This slide carries the turning deck of an indoor robot that lifts 500 kg racks, centred within 100 mm, on four screws; 300 a year. From the middle of its underside, it takes from below: nuts at (±99, ±99), flange 57, spigot 36, four M5 on 47, greased from the side; guide-bush holders at (±165, ±90), flange 62, spigot 40, four M5 on 51; a gearbox at (150, 0), body 80, face 12 up, spigot 55, four M6 on 70; a gland M12 at (−185, −50); and M5 for a switch flag at (29, −124) and (42, −124). The 24 mm lift screws and the guide posts, with caps of 34, pass up through the plate at the nuts and holders. On top it takes a slewing bearing 25 up, inner ring bore 90, twelve M8 on 112, outer ring turning from 147 outwards, and M5 for a switch at (−148, ±13); sheet covers screw to its edges with M5, 10 up, at x ±140 and y ±70, and all passes a window of 406 x 274.

One flat plate can hold everything, so I mill it from aluminium and finish the seats of nuts, holders and gearbox in one set-up; screws and posts bind if these drift apart.

The plate is 396 x 264 mm, which covers the holders' flanges by 2 mm and the nuts' by 4.5. It is 20 thick. A load 100 mm off towards one nut puts about 3 kN there, 72 mm outside the bearing's pad. Even if only 100 mm of width carried that, the stress would be 32 MPa.

The pad is 136 mm across and 5 high, so it bears on the inner ring only and keeps the turning ring off the plate. A 90 mm pilot stands 3 above it. The gearbox sinks into an 82 mm pocket, which leaves 8 mm of plate for its screws.

The nuts' bores go right through. Above each spigot this leaves a cup for grease, fed by an M6 hole from the edge.

CAD program (CadQuery, mm):

```python
"""Carriage."""

import math
import cadquery as cq


def grid(x, y, at=(0, 0)):
    """Four places, x and y to either side of a point."""
    return [(at[0] + i * x, at[1] + j * y) for i in (-1, 1) for j in (-1, 1)]


def ring(circle, count, start=0, at=(0, 0)):
    """Places evenly spaced on a bolt circle."""
    turns = [math.radians(start + 360 * k / count) for k in range(count)]
    return [(at[0] + circle / 2 * math.cos(a), at[1] + circle / 2 * math.sin(a)) for a in turns]


SIDES = (-1, 1)  # left and right, or nose and tail
PITCH = {3: 0.5, 4: 0.7, 5: 0.8, 6: 1.0, 8: 1.25, 10: 1.5}  # metric coarse threads
CLEAR = {3: 3.4, 4: 4.5, 5: 5.5, 6: 6.6, 8: 9.0}  # clearance holes
LEAD_IN = 0.5
SLIP = 0.02  # the pilot is so much under the nominal bore of the bearing
MODULE = 2
SMALL_TEETH = 30
CENTRAL_TEETH = 110
RING_TEETH = 120
SCREW_R = MODULE * (SMALL_TEETH + CENTRAL_TEETH) / 2
SCREWS, POSTS = ring(2 * SCREW_R, 4, 45), grid(165, 90)
PLATE_R = 20
NUT_D = 36
NUT_HOLES = ring(47, 4, 45)
LIFT_PILOT = 55
LIFT_GEARBOX_HOLES = ring(70, 4, 45)
BUSH_D = 40
BUSH_HOLES = ring(51, 4, 0)
CARRIAGE = (396, 264, 20)
COLLAR_TAP = 11
COLLAR_HOLES = [((s * 140, CARRIAGE[1] / 2), (0, 1, 0)) for s in SIDES] + [((CARRIAGE[0] / 2, s * 70), (1, 0, 0)) for s in SIDES]  # of one half: place and way
NIPPLES = [((x, math.copysign(CARRIAGE[1] / 2, y)), (0, math.copysign(1, y), 0)) for x, y in SCREWS]  # each fills the cup above a nut; a grease gun reaches them under the raised deck
NIPPLE_BORE = 16
SWITCH_Y = -124
FLAG_X = 14
FLAG_HOLES = [(FLAG_X + 15, SWITCH_Y), (FLAG_X + 28, SWITCH_Y)]
SLEW_D = 90
SLEW_INNER_HOLES = ring(112, 12)
SLEW_PAD, SLEW_PAD_H, SLEW_PILOT_H, CARRIAGE_BORE = 136, 5, 3, 70
TURN_X = MODULE * (SMALL_TEETH + RING_TEETH) / 2
TURN_D = 80
TURN_PILOT = LIFT_PILOT
TURN_HOLES = LIFT_GEARBOX_HOLES
TURN_POCKET, TURN_SUNK = TURN_D + 2, 12
ZERO_X = -132
ZERO_LEAD = (-185, -50)
ZERO_HOLES = [(ZERO_X - 16, s * 13) for s in SIDES]
GLAND_D, GLAND_PITCH, GLAND_TAP = 12, 1.5, 11
NUT_SCREWS = [(a + x, b + y) for a, b in SCREWS for x, y in NUT_HOLES]
BUSH_SCREWS = [(a + x, b + y) for a, b in POSTS for x, y in BUSH_HOLES]
TURN_SCREWS = [(TURN_X + x, y) for x, y in TURN_HOLES]
COLLAR_SCREWS = [((s * x, s * y), (s * u, s * v, 0)) for s in (1, -1) for (x, y), (u, v, _) in COLLAR_HOLES]
UP = (0, 0, 1)
DOWN = (0, 0, -1)
TAIL = (1, 0, 0)


def facing(point, way):
    """A workplane whose z axis points along way."""
    x = TAIL if abs(way[0]) < 0.5 else (0, 1, 0)
    return cq.Workplane(cq.Plane(origin=point, xDir=x, normal=way))


def tap_drill(d):
    return round(d - PITCH[d] + 0.01, 1)


def drill(body, places, d):
    """Holes right through, from above."""
    return body.copyWorkplane(facing((0, 0, top), UP)).pushPoints(places).hole(d)


def seat(body, places, d, z=0):
    """Bores with their lead-in, from below."""
    for x, y in places:
        body = body.copyWorkplane(facing((x, y, z), DOWN)).cskHole(d, d + 2 * LEAD_IN, 90)
    return body


t = CARRIAGE[2]
top = t + SLEW_PAD_H + SLEW_PILOT_H
carriage = (
    cq.Workplane("XY")
    .box(*CARRIAGE, centered=(True, True, False))
    .edges("|Z")
    .fillet(PLATE_R)
    .union(cq.Workplane("XY").circle(SLEW_PAD / 2).extrude(t + SLEW_PAD_H))
    .union(cq.Workplane("XY").circle((SLEW_D - SLIP) / 2).extrude(top))
    .faces(">Z")
    .edges()
    .chamfer(LEAD_IN)
)
carriage = drill(carriage, [(0, 0)], CARRIAGE_BORE)
carriage = seat(carriage, POSTS, BUSH_D)
carriage = seat(carriage, SCREWS, NUT_D)
carriage = carriage.copyWorkplane(facing((TURN_X, 0, 0), DOWN)).hole(TURN_POCKET, TURN_SUNK)
carriage = seat(carriage, [(TURN_X, 0)], TURN_PILOT, TURN_SUNK)
carriage = carriage.copyWorkplane(facing((*ZERO_LEAD, 0), DOWN)).cboreHole(
    GLAND_D - GLAND_PITCH, GLAND_D, GLAND_TAP
)  # M12 x 1.5, for the cable gland
carriage = drill(carriage, NUT_SCREWS, CLEAR[5])
carriage = drill(carriage, TURN_SCREWS, CLEAR[6])
carriage = drill(carriage, SLEW_INNER_HOLES, 8)
carriage = drill(carriage, BUSH_SCREWS + FLAG_HOLES + ZERO_HOLES, 5)
for (x, y), way in COLLAR_SCREWS:
    # a blind tapped hole is drilled three pitches deeper
    carriage = carriage.copyWorkplane(facing((x, y, t / 2), way)).cboreHole(
        tap_drill(5), 5, COLLAR_TAP, COLLAR_TAP + 3 * PITCH[5]
    )
for (x, y), way in NIPPLES:
    carriage = carriage.copyWorkplane(facing((x, y, t / 2), way)).hole(6, NIPPLE_BORE)  # M6

result = carriage
```
